- One of a pair of discs that guide a rubber track round the front of a robot. The pair turns with its axle.
- Datum: the track's middle plane and the axle's axis.
- Axle: 12 mm, ending 23.5 mm from the middle plane. Its end takes an M8 button screw with a washer 20 mm across and 2 mm thick.
- Bearing next to the disc: its face is 13 mm from the middle plane. The inner ring, about 17 mm across, turns with the axle; the outer ring, with a 30.5 mm flange, stands still.
- Track: wraps at 40 mm radius. Its guide lugs, 20 mm wide and 8 mm high, run along the middle plane.
- Nothing may stand out past the track's edges, 42.5 mm from the middle plane.
- Load on each disc: 450 N steady, 2.5 kN in a knock; about 480 rev/min.
- Mud, grit and water.
- 120 a year.

The disc must press on the bearing's turning ring and miss the one that stands still. So its inner face lies 14 mm from the middle plane, and a boss 16.5 mm across and 1 mm high reaches the inner ring alone. That also leaves the guide lugs 4 mm of room.

It is turned from aluminium 6061-T6 bar in two chuckings, 80 mm across and 22 mm wide. The bore is 0.04 mm under the axle's size, for a press fit. Over its 10.5 mm length a 2.5 kN knock presses with 2,500 / (12 × 10.5) = 20 MPa.

The web is 9.5 mm thick, so it ends flush with the axle. Outside it a 12.5 mm recess hides washer and screw, which need 6.4 mm. The rim is 4.5 mm thick. Five 13 mm holes on a 53 mm circle take out weight.

The model, in build123d:

```python
"""Idler disc. z runs outward along the axle from the disc's inner face, which lies 14 mm from the track's middle plane."""

import math
from build123d import *

PRESS = 0.04  # interference of a made shaft in a made bore
WHEEL_R = 40
DISC_W = 22
IDLER_RECESS = 12.5
AXLE_D = 12


def polar(r, angle, centre=(0, 0)):
    return centre[0] + r * math.cos(math.radians(angle)), centre[1] + r * math.sin(math.radians(angle))


def ring_of(pcd, count, start=0, centre=(0, 0)):
    return [polar(pcd / 2, start + 360 * k / count, centre) for k in range(count)]


def above(spots, z):
    return [Pos(x, y, z) for x, y, *_ in spots]


def outline(points, radius=0):
    """A polygon; a third number in a point, or radius, rounds that corner."""
    corners, runs = [Vector(p[0], p[1]) for p in points], []
    for k, p in enumerate(points):
        r, here = p[2] if len(p) > 2 else radius, corners[k]
        a, b = (corners[k - 1] - here).normalized(), (corners[(k + 1) % len(points)] - here).normalized()
        half = math.acos(max(-1, min(1, a.dot(b)))) / 2
        runs.append([here + a * (r / math.tan(half)), here + (a + b).normalized() * (r / math.sin(half) - r), here + b * (r / math.tan(half))] if r and half < 1.56 else [here])
    edges = []
    for run, after in zip(runs, runs[1:] + runs[:1]):
        edges += [Edge.make_three_point_arc(*run)] if len(run) > 1 else []
        edges += [Edge.make_line(run[-1], after[0])] if (run[-1] - after[0]).length > 1e-6 else []
    return Face(Wire(edges))


def section(profile):
    return Plane.XZ * outline(profile)


def turn(profile, place=Location(), mode=Mode.ADD):
    """Revolves (radius, z) corners about z."""
    revolve(place * section(profile), Axis(place.position, Plane(place).z_dir), mode=mode)


def holes(places, profile):
    """Cuts a hole of (radius, depth) corners under each place."""
    tool = Solid.revolve(section([(0, 0)] + [(r, -depth) for r, depth in profile] + ([(0, -profile[-1][1])] if profile[-1][0] else [])), 360, Axis.Z)
    add([place * tool for place in places], mode=Mode.SUBTRACT)


def drilled(places, d, depth):
    holes(places, [(d / 2, 0), (d / 2, depth)])


def lightening(z, depth):
    drilled(above(ring_of(53, 5, 90), z), 13, depth)


web, bore = DISC_W - IDLER_RECESS, (AXLE_D - PRESS) / 2
with BuildPart() as wheel:
    turn([(bore, -1), (8.25, -1), (8.25, 0), (WHEEL_R, 0), (WHEEL_R, DISC_W - 1), (WHEEL_R - 1, DISC_W), (WHEEL_R - 4.5, DISC_W), (WHEEL_R - 4.5, web), (bore, web)])
    lightening(DISC_W, DISC_W)

result = wheel.part
```
